This part carries the motor-side ends of two parallel shafts in a wafer arm. Datum: the middle of its shaft side, z toward the motors.

- Turret shaft at x = 22.25: bearing 15 x 28 x 7 under a 2 mm wave washer; an 18 mm sleeve passes through.
- Crank shaft at x = -22.25: bearing 5 x 13 x 4 under a 1 mm wave washer.
- Both outer rings must float lengthways, and start at z = 0.
- A torsion spring round the turret shaft, 34 mm across and 10.4 mm long, with one leg held here. A turning housing starts at z = 21.5.
- A brake case round the crank shaft, 20 mm across, sunk 7 mm; M3 screws 27 mm apart.
- Two 4 mm crank stops at (-29.4, -12.6) and (-10, -6.2).
- Side plates at x = ±51; a motor bracket at y = 20.5, its left M4 thread at x = -43; a cable clip opposite.
- Load: 260 N on each bearing, in opposite directions.
- 100 a year.

Two shafts 44.5 mm apart must stay parallel while they push against each other, so one solid bar holds both bearings. It is 102 x 41 x 19 mm, milled from 6061-T6. Both seats open on the same side and come from one set-up. They are bored 0.02 mm over the rings, so the wave washers can push them along.

The thickness is a stack. Bearing and washer take 9 mm from one side. The spring needs 10.4 mm, of which the gap to the housing gives only 2.5, so its pocket is 8.5 mm deep from the other side. That leaves a 1.5 mm web for the washer. The 37 mm pocket leaves 2 mm walls in the 41 mm width.

The brake sits in a 20.5 mm pocket, 7.5 mm deep. At the left end the side plate's screws are at y = -13 and 2, because one at 12.5 would run into the bracket's left thread. A drilled dowel hole at y = 14 would too: its point would end 6.8 mm deep, 0.7 mm inside that thread. So both dowel holes at this end are milled flat, 5.5 mm deep, before they are reamed; that holds the dowel's 5 mm and leaves a 0.5 mm wall.

CAD program (CadQuery, mm):

```python
"""Cross block."""

import cadquery as cq
import math

PITCH = {2: 0.4, 2.5: 0.45, 3: 0.5, 4: 0.7, 5: 0.8}
LEAD_IN = 0.3
SLIP, PRESS = 0.02, 0.02
SMALL_WAVE = (10.5, 12.8, 1)
LARGE_WAVE = (21.5, 27.7, 2)
B6902 = (15, 28, 7)
B695 = (5, 13, 4)
AXIS_X = 13
CRANK_OFFSET = 44.5
CRANK_R, CRANK_ANGLE, CRANK_SWEEP = 15.4, 188, 162.7  # at its stations the turret moves 0.18 and 0.25 as far as the crank
CRANK_TEACH = (7.5, 6.5)  # past each station: 1.05 and 1.1 degrees of the turret, to teach out what keys and linkage scatter
STOP_D = 4
BUFFER_D = 7
CRANK_OVERRUN = 1
CRANK_STOP_SUNK = 5
BLOCK_W, BRIDGE_H, BLOCK_T, BLOCK_LEVEL = 102, 41, 19, 33.5
RIGHT_SCREWS_Y, RIGHT_DOWELS_Y = (-12.5, 12.5), (-4, 4)
LEFT_SCREWS_Y, LEFT_DOWELS_Y = (-13, 2), (-5.5, 14)
DOWEL_D = 3
DOWEL_SUNK = 5
BRACKET_LEVEL = 37
BRACKET_SCREWS_X = (-20.7, 19.3)
BRACKET_SCREW_INSET = 5.5
BRACKET_DOWELS_X = (-15, 13.5)
BRAKE_D = 20
BRAKE_SUNK = 7
BRAKE_ROOM = 0.5
BRAKE_SCREW_PITCH = 27
EYE_R = 4.8
CRANK_HUB_R = 8
CRANK_BOSS = 1
TURN_SPRING = (1.3, 32.5, 6.25, 1.45, 130)
SPRING_BEND = 1.5
SPRING_LEG = 2
SPRING_PLAY = 0.1
TURN_SPRING_POCKET = (37, 8.5)
TURN_SPRING_ANGLE = 150
TURN_CLIP_AT = (-44, 47.5)  # x and height in the whole arm's frame; on this part x = -34.75, z = 14, in the side at y = -20.5


def polar(r, angle, x=0, y=0):
    return x + r * math.cos(math.radians(angle)), y + r * math.sin(math.radians(angle))


BRIDGE_X = AXIS_X - CRANK_OFFSET / 2
CRANK_RANGE = (-CRANK_SWEEP - CRANK_TEACH[1], CRANK_TEACH[0])
UP, DOWN, RIGHT, LEFT, TOP, BOTTOM = (0, 0, 1), (0, 0, -1), (1, 0, 0), (-1, 0, 0), (0, 1, 0), (0, -1, 0)


class Holes:
    """Like holes in one face. way points out of it, at lists the mouths, mouth is the countersink's diameter."""

    def __init__(self, kind, way, at, d, depth, through=False, mouth=0):
        self.kind = kind  # drill, tap, ream, flat (a counterbore) or seat (flat-bottomed and bored)
        self.way = way
        self.at = at
        self.d = d
        self.depth = depth
        self.through = through
        self.mouth = mouth

    @property
    def pilot(self):
        """Diameter and full depth of the drill that goes first."""
        if self.kind == "tap":
            pitch = PITCH[self.d]
            return round(self.d - pitch, 2), self.depth + 3 * pitch
        if self.kind == "ream":
            return round(self.d - 0.2, 1), self.depth + 1
        return self.d, self.depth

    @property
    def countersink(self):
        return self.mouth or (self.d + 2 * LEAD_IN if self.kind in ("ream", "seat") else 0)

    def places(self):
        return [cq.Plane(origin=p, normal=self.way).location for p in self.at]


def at_z(z, points):
    return [(x, y, z) for x, y in points]


def ring_of(count, r, first, x=0, y=0):
    return [polar(r, first + 360 * k / count, x, y) for k in range(count)]


def turned(point, angle):
    x, y = point
    c, s = math.cos(math.radians(angle)), math.sin(math.radians(angle))
    return x * c - y * s, x * s + y * c


def crank_stop(hub_y, side, angle):
    """The middle of the buffer that this flank of the crank meets, when the crank stands at angle."""
    hub, eye = cq.Vector(0, hub_y), cq.Vector(CRANK_R, 0)
    normal = math.degrees(math.atan2(-hub_y, CRANK_R) + side * math.acos((CRANK_HUB_R - EYE_R) / (eye - hub).Length))
    middle = (hub + eye) * 0.5
    return turned(polar((CRANK_HUB_R + EYE_R + BUFFER_D) / 2, normal, middle.x, middle.y), angle)


def spring_leg(spring, angle, end):
    """Where the upright leg of a spring stands, if its coils begin at angle. end: 0 the lower, 1 the upper."""
    wire, d, coils = spring[:3]
    return turned((d / 2, (1 - 2 * end) * SPRING_BEND * wire), angle - 360 * coils * end)


def leg_hole(spring, way, mouth):
    wire = spring[0]
    return Holes("drill", way, [mouth], wire + SPRING_PLAY, round(wire + SPRING_LEG + 0.5, 1), mouth=round(2.2 * wire, 1))


CRANK_STOPS = [crank_stop(CRANK_BOSS, 1, CRANK_ANGLE + CRANK_RANGE[1] + CRANK_OVERRUN), crank_stop(0, -1, CRANK_ANGLE + CRANK_RANGE[0] - CRANK_OVERRUN)]
LEG_X, LEG_Y = spring_leg(TURN_SPRING, TURN_SPRING_ANGLE, 0)
CROSS_BLOCK_HOLES = {
    "turret shaft": Holes("flat", DOWN, [(CRANK_OFFSET / 2, 0, 0)], 21, BLOCK_T, True),
    "turret bearing": Holes("seat", DOWN, [(CRANK_OFFSET / 2, 0, 0)], B6902[1] + SLIP, B6902[2] + LARGE_WAVE[2]),
    "crank shaft": Holes("drill", DOWN, [(-CRANK_OFFSET / 2, 0, 0)], 9, BLOCK_T, True),
    "crank bearing": Holes("seat", DOWN, [(-CRANK_OFFSET / 2, 0, 0)], B695[1] + SLIP, B695[2] + SMALL_WAVE[2]),
    "stops": Holes("ream", DOWN, [(x - CRANK_OFFSET / 2, y, 0) for x, y in CRANK_STOPS], STOP_D - PRESS, CRANK_STOP_SUNK),
    "brake pocket": Holes("flat", UP, [(-CRANK_OFFSET / 2, 0, BLOCK_T)], BRAKE_D + BRAKE_ROOM, BRAKE_SUNK + BRAKE_ROOM),
    "brake screws": Holes("tap", UP, at_z(BLOCK_T, ring_of(2, BRAKE_SCREW_PITCH / 2, 0, -CRANK_OFFSET / 2)), 3, 7),
    "spring pocket": Holes("flat", UP, [(CRANK_OFFSET / 2, 0, BLOCK_T)], *TURN_SPRING_POCKET),
    "spring leg": leg_hole(TURN_SPRING, UP, (LEG_X + CRANK_OFFSET / 2, LEG_Y, BLOCK_T - TURN_SPRING_POCKET[1])),
    "bracket dowels": Holes("ream", TOP, [(x - CRANK_OFFSET / 2, BRIDGE_H / 2, BRACKET_LEVEL + BRACKET_SCREW_INSET - BLOCK_LEVEL) for x in BRACKET_DOWELS_X], DOWEL_D - PRESS, DOWEL_SUNK),
    "bracket screws": Holes("tap", TOP, [(x - CRANK_OFFSET / 2, BRIDGE_H / 2, BRACKET_LEVEL + BRACKET_SCREW_INSET - BLOCK_LEVEL) for x in BRACKET_SCREWS_X], 4, 10.5),
    "clip screw": Holes("tap", BOTTOM, [(TURN_CLIP_AT[0] - BRIDGE_X, -BRIDGE_H / 2, TURN_CLIP_AT[1] - BLOCK_LEVEL)], 4, 8.5),
    "right cheek screws": Holes("tap", RIGHT, [(BLOCK_W / 2, y, BLOCK_T / 2) for y in RIGHT_SCREWS_Y], 4, 9.5),
    "right cheek dowels": Holes("ream", RIGHT, [(BLOCK_W / 2, y, BLOCK_T / 2) for y in RIGHT_DOWELS_Y], DOWEL_D - PRESS, DOWEL_SUNK),
    "left cheek screws": Holes("tap", LEFT, [(-BLOCK_W / 2, y, BLOCK_T / 2) for y in LEFT_SCREWS_Y], 4, 9.5),
    "left cheek dowels": Holes("seat", LEFT, [(-BLOCK_W / 2, y, BLOCK_T / 2) for y in LEFT_DOWELS_Y], DOWEL_D - PRESS, DOWEL_SUNK + 0.5),  # flat: a drill's point would run into the bracket's left thread
}


def drill(body, table):
    """Cuts each group of holes. Threads stand at their major diameter, and blind holes end in the drill's point."""
    for holes in table.values():
        r, sink, (pilot, deep) = holes.d / 2, holes.countersink / 2, holes.pilot
        side = [(sink, 0), (r, r - sink)] if sink else [(r, 0)]
        side.append((r, -holes.depth))
        if holes.through or holes.kind in ("flat", "seat"):
            side.append((0, -holes.depth))
        else:
            side += [(pilot / 2, -holes.depth), (pilot / 2, -deep)] if pilot < holes.d else []
            side.append((0, -deep - pilot / 2 / math.tan(math.radians(59))))
        tool = cq.Workplane("XZ").polyline([(0, 0), *side]).close().revolve(360, (0, 0, 0), (0, 1, 0))
        for place in holes.places():
            body = body.cut(cq.Workplane(obj=tool.val().moved(place)))
    return body


block = cq.Workplane("XY").box(BLOCK_W, BRIDGE_H, BLOCK_T, centered=(True, True, False))
result = drill(block, CROSS_BLOCK_HOLES)
```
